This is the back half of a small egg-shaped camera that tilts under a drone. Yearly need: 100,000.

Datum: middle of the tilt axis; x along it, y up and z forward with the camera level, in mm.
- Front half: meets at z = 0 on a circle of radius 21.5. Its four 1.7 mm thread-forming screws come from the front at (±13.75, ±10), each through a recess 3.8 across and 1 deep.
- Fork: 4 mm pivots on the axis from x = ±18 to arms at x = ±23, with a 4 x 1 O-ring on each at x = ±20 for friction.
- On each arm a peg, 1.5 thick and 5.2 high, stands above the axis on its aft side from x = 21.8. It must stop the camera at level and at 90 degrees down, against 20 N.
- The fork's bridge is 25.5 from the axis. Under it, at x = ±11, hang two screw heads, 3.2 across, which reach to 24.1 from the axis.
- Radio board 20 x 26, back face at z = -12, holes at (±6.5, 9.5), 1 W of heat.
- Three 0.9 wires leave at the upper rear and get tugged.

Splitting the camera on its tilt axis lets the two halves close round the fork's pivots. This half therefore carries half of each pivot boss, with a 4.2 mm bore and a groove that squeezes the O-ring from 1 to 0.82 mm.

The upper quarter of each boss is cut away for the peg's sweep. The edge of that cut is the stop for straight down, and the front half gives the other.

The shell is ABS with a 1 mm wall and ends 20.8 mm behind the axis. It grows squarer toward the back, which makes room for the board, and its corners still pass under the bridge.

Four screw bosses rise 1 mm past the joint into the front half's recesses and line up the two halves. Two posts carry the board. A rib between them ends 0.7 mm behind it, so the board pinches the 0.9 mm wires and takes the tugs. Three slots in the back let heat out.

CAD program (build123d, mm):

```python
"""Camera rear shell."""

import math
from bisect import bisect
from functools import cache
from itertools import accumulate, pairwise
from build123d import *

WALL = 1.0
DRAFT = 1.0
SMALL_PILOT = 1.35
SMALL_BOSS = 3.6
EGG_FRONT = [(0, 21.5), (8, 20.7), (16, 17.8), (22, 14)]  # along the line of sight, radius
EGG_REAR = [(0, 21.5, 2), (7, 20.7, 2.15), (13, 18.8, 2.5), (17.5, 16, 3), (20, 12.6, 3.3), (20.8, 9.5, 3.3)]  # and fullness: it grows square
EGG_POST_R, EGG_POST_ANGLE = 17, 36
PIVOT_D, PIVOT_BOSS_R, PIVOT_FACE, PIVOT_END, PEG = 4, 5.5, 22.8, 18, 1.5
FRICTION_RING_AT, FRICTION_CORD = 20, 1
LEAD_HOLE_AT = 18.2
WIFI_AT = -12
WIFI_SCREWS = (6.5, 9.5)
LEAD_GRIP = 0.7


def lean(height, angle=DRAFT):
    return abs(height) * math.tan(math.radians(angle))


def polar(r, angle):
    return r * math.cos(math.radians(angle)), r * math.sin(math.radians(angle))


def both_sides(places):
    return [(side * x, y) for x, y in places for side in (-1, 1)]


EGG_POST_ANGLES = [end + side * EGG_POST_ANGLE for end in (0, 180) for side in (-1, 1)]
EGG_POSTS, EGG_POST_TURNS = [polar(EGG_POST_R, angle) for angle in EGG_POST_ANGLES], [Rot(0, 0, angle) for angle in EGG_POST_ANGLES]
WIFI_POSTS = both_sides([WIFI_SCREWS])


def pad(sketch, start, end, draft=DRAFT, mode=Mode.ADD, at=None):
    """Extrudes a sketch from one height to another; it narrows on the way by the draft."""
    solids = []
    for face in sketch.faces():
        face = face if face.normal_at().Z > 0 else -face
        if end < start:
            face = -face.mirror(Plane.XZ) if face.mirror(Plane.XZ).normal_at().Z < 0 else face.mirror(Plane.XZ)
        rising = Solid.extrude_taper(face, (0, 0, abs(end - start)), draft) if draft else Solid.extrude(face, (0, 0, abs(end - start)))
        solids.append(Pos(0, 0, start) * Rot(180 * (end < start), 0, 0) * rising)
    add([place * solid for place in at or [Location()] for solid in solids], mode=mode)


def post(places, start, end, d, draft=DRAFT, mode=Mode.ADD):
    """Round bosses or pins of diameter d at their free end, thicker toward their root at start."""
    planes = [Plane((x, y, start), z_dir=(0, 0, end - start)) for x, y in places]
    long = abs(end - start)
    add([Solid.make_cone(d / 2 + lean(long, draft), d / 2, long, plane) if draft else Solid.make_cylinder(d / 2, long, plane) for plane in planes], mode=mode)


def hole(places, mouth, end, d, lead=0.0, mode=Mode.SUBTRACT, draft=0.0):
    """Round holes, with a lead-in chamfer at the mouth; deep ones narrow toward their end by the draft."""
    way = math.copysign(1, end - mouth)
    chamfer = [(d / 2, mouth + way * lead)] if lead else []
    drill = Solid.revolve(Plane.XZ * profile((0, mouth), (d / 2 + lead, mouth), *chamfer, (d / 2 - lean(end - mouth, draft), end), (0, end)), 360, Axis.Z)
    add([Pos(x, y) * drill for x, y in places], mode=mode)


def turned(*outline, mode=Mode.ADD):
    """Revolves about z a half section given as (radius, height) corners; a list of corners is a curve through them."""
    revolve(Plane.XZ * profile(*outline), Axis.Z, mode=mode)


def profile(*outline):
    """A face bounded by straight lines between corners; a list of three corners is an arc, a longer one a spline."""
    runs = [[Vector(*p) for p in (item if isinstance(item, list) else [item])] for item in outline]
    edges = []
    for run, following in zip(runs, runs[1:] + runs[:1]):
        if len(run) > 1:
            edges.append(Edge.make_three_point_arc(*run) if len(run) == 3 else Edge.make_spline(run))
        if (run[-1] - following[0]).length > 1e-6:
            edges.append(Edge.make_line(run[-1], following[0]))
    face = Face(Wire(edges))
    return face if face.normal_at().Z > 0 else -face


def oblong(x0, x1, y0, y1, radius=0.0):
    with BuildSketch(mode=Mode.PRIVATE) as sketch:
        with Locations(((x0 + x1) / 2, (y0 + y1) / 2)):
            RectangleRounded(abs(x1 - x0), abs(y1 - y0), radius) if radius else Rectangle(abs(x1 - x0), abs(y1 - y0))
    return sketch.sketch


def centred(width, length, radius=0.0, at=(0, 0)):
    return oblong(at[0] - width / 2, at[0] + width / 2, at[1] - length / 2, at[1] + length / 2, radius)


def slot(x0, x1, width):
    """A round-ended slot along x, from tip to tip."""
    with BuildSketch(mode=Mode.PRIVATE) as sketch:
        with Locations(((x0 + x1) / 2, 0)):
            SlotOverall(abs(x1 - x0), width)
    return sketch.sketch


def even(rows, count):
    """Rows at even steps, on curves that pass through the given ones and never overshoot them."""
    steps = [math.dist(a, b) for a, b in pairwise(rows)]
    rates = [[(v - u) / h for u, v in zip(a, b)] for (a, b), h in zip(pairwise(rows), steps)]
    slopes = [rates[0], *([2 * p * q / (p + q) if p * q > 0 else 0 for p, q in zip(a, b)] for a, b in pairwise(rates)), rates[-1]]
    out = []
    for i in range(count):
        s, k = i * sum(steps) / (count - 1), 0
        while k < len(steps) - 1 and s > steps[k]:
            s, k = s - steps[k], k + 1
        t, h = s / steps[k], steps[k]
        out.append([(1 + 2 * t) * (1 - t) ** 2 * a + t * (1 - t) ** 2 * h * p + t * t * (3 - 2 * t) * b + t * t * (t - 1) * h * q
                    for a, b, p, q in zip(rows[k], rows[k + 1], slopes[k], slopes[k + 1])])
    return out


def spaced(points, count):
    """So many steps of equal length along a finely drawn line."""
    run = [0, *accumulate(math.dist(a, b) for a, b in pairwise(points))]
    spots = [(bisect(run, s := run[-1] * k / count) - 1, s) for k in range(1, count)]
    inner = [tuple(u + (v - u) * (s - run[i]) / (run[i + 1] - run[i]) for u, v in zip(points[i], points[i + 1])) for i, s in spots]
    return [points[0], *inner, points[-1]], run[-1] / count


def level(z, half, nose, widest, tail, n_front, n_rear):
    """The body's egg-shaped outline at one height."""
    quarters = []
    for end, n in ((tail, n_rear), (nose, n_front)):
        turns = [k * math.pi / 200 for k in range(101)]
        unit, _ = spaced([(abs(math.cos(t)) ** (2 / n), math.sin(t) ** (2 / n)) for t in turns], 8)
        quarters.append([(half * u, widest + (end - widest) * v, z) for u, v in unit])
    side = quarters[0][:0:-1] + quarters[1]
    ring = side + [(-x, y, z) for x, y, _ in side[-2:0:-1]]
    ring = ring[24:] + ring[:24]
    return Wire([Edge.make_spline(ring, periodic=True, parameters=list(range(len(ring) + 1)))])


def inset(rows, wall):
    """Levels of the surface that lies a wall inside the given one."""
    way = math.copysign(1, rows[-1][0] - rows[0][0])
    out = []
    for k, row in enumerate(rows):
        a, b = rows[max(k - 1, 0)], rows[min(k + 1, len(rows) - 1)]
        slopes = {i: math.atan2(abs(b[i] - a[i]), abs(b[0] - a[0])) for i in (1, 2, 4)}
        sink = 1 if k == len(rows) - 1 else math.sin(slopes[1]) if k else 0
        move = {i: wall * max((1 - sink * math.sin(t)) / math.cos(t), 0) for i, t in slopes.items()}
        out.append((row[0] - way * wall * sink, row[1] - move[1], row[2] + move[2], row[3], row[4] - move[4], *row[5:]))
    return out


def egg_back(wall=0.0):
    return Solid.make_loft([level(*row) for row in inset(even([(-a, r, -r, 0, r, n, n) for a, r, n in EGG_REAR], 10), wall)])


def egg_oval(way):
    """One half of the raised oval on top of the egg."""
    r = EGG_FRONT[0][1]
    with BuildPart(mode=Mode.PRIVATE) as oval:
        turned((r - 2, 0), [(r + 0.5, 0), (r + 0.35, way * 3), (r - 0.1, way * 6)], (r - 2, way * 6))
        with BuildSketch(Plane.XZ.offset(-15)):
            Ellipse(6.5, 5)
        extrude(amount=-10, mode=Mode.INTERSECT)
    return oval.part


def egg_seats(way):
    """Takes the pivots' seats from a camera shell's room."""
    pad(oblong(PIVOT_END + 0.4, 24, -4.2, 4.2), way * 14, 0, mode=Mode.SUBTRACT, at=[Rot(0, 0, 0), Rot(0, 0, 180)])


def egg_pivots(way):
    """The half bosses outside, their bores, and the grooves of the friction rings."""
    groove, across = 1.3 * FRICTION_CORD, lambda x: Plane((x, 0, 0), z_dir=(1, 0, 0))
    start = EGG_FRONT[0][1] - WALL - 0.1
    boss = Solid.make_cylinder(PIVOT_BOSS_R, PIVOT_FACE + 1 - start, Plane((start, 0, 0), x_dir=(0, way, 0), z_dir=(1, 0, 0)), 180)
    boss = boss.split(Plane((PIVOT_FACE, 0, 0), z_dir=(-1, 0, -way * lean(1))))
    add([boss, Rot(0, 0, 180) * boss])
    add(Solid.make_cylinder(PIVOT_D / 2 + 0.1, 2 * PIVOT_FACE + 2, across(-PIVOT_FACE - 1)), mode=Mode.SUBTRACT)
    add([Solid.make_cylinder(PIVOT_D / 2 + 0.82 * FRICTION_CORD, groove, across(side * FRICTION_RING_AT - groove / 2)) for side in (-1, 1)], mode=Mode.SUBTRACT)


@cache
def make_camera_rear():
    boss = SMALL_BOSS + 0.1 + 2 * lean(22, 0.6)
    with BuildPart() as room:
        add(egg_back(WALL))
        pad(slot(EGG_POST_R - boss / 2, 26, boss), -22, 0, 0.6, Mode.SUBTRACT, EGG_POST_TURNS)  # screw bosses
        post(WIFI_POSTS, -24, WIFI_AT, SMALL_BOSS, mode=Mode.SUBTRACT)
        pad(centred(2 * WIFI_SCREWS[0], 1.3, at=(0, WIFI_SCREWS[1])), -24, WIFI_AT - LEAD_GRIP, 0.6, Mode.SUBTRACT)  # the board clamps the lead on this rib
        pad(centred(6, 1.3, at=(0, -WIFI_SCREWS[1])), -24, WIFI_AT, 0.6, Mode.SUBTRACT)
        egg_seats(-1)
    with BuildPart() as shell:
        add(egg_back())
        add(egg_oval(-1))
        add(room.part, mode=Mode.SUBTRACT)
        post(EGG_POSTS, 0, 1, SMALL_BOSS, 0.6)
        egg_pivots(-1)
        for side in (-1, 1):  # the quarter that the fork's peg sweeps
            pad(oblong(side * (EGG_FRONT[0][1] + 0.05), side * 24, -PEG, 7), -7, 0, 0, Mode.SUBTRACT)
        pad(centred(4.2, 2.8, at=(0, LEAD_HOLE_AT)), -18, -2, 0.6, Mode.SUBTRACT)
        pad(centred(1.6, 9, 0.7), -22, -19, 0, Mode.SUBTRACT, [Pos(x, 0) for x in (-3.2, 0, 3.2)])  # vents
        hole(EGG_POSTS, 1, -4.5, SMALL_PILOT, 0.3, draft=0.6)
        hole(WIFI_POSTS, WIFI_AT, WIFI_AT - 4.8, SMALL_PILOT, 0.3, draft=0.6)
    return shell.part


result = make_camera_rear()
```
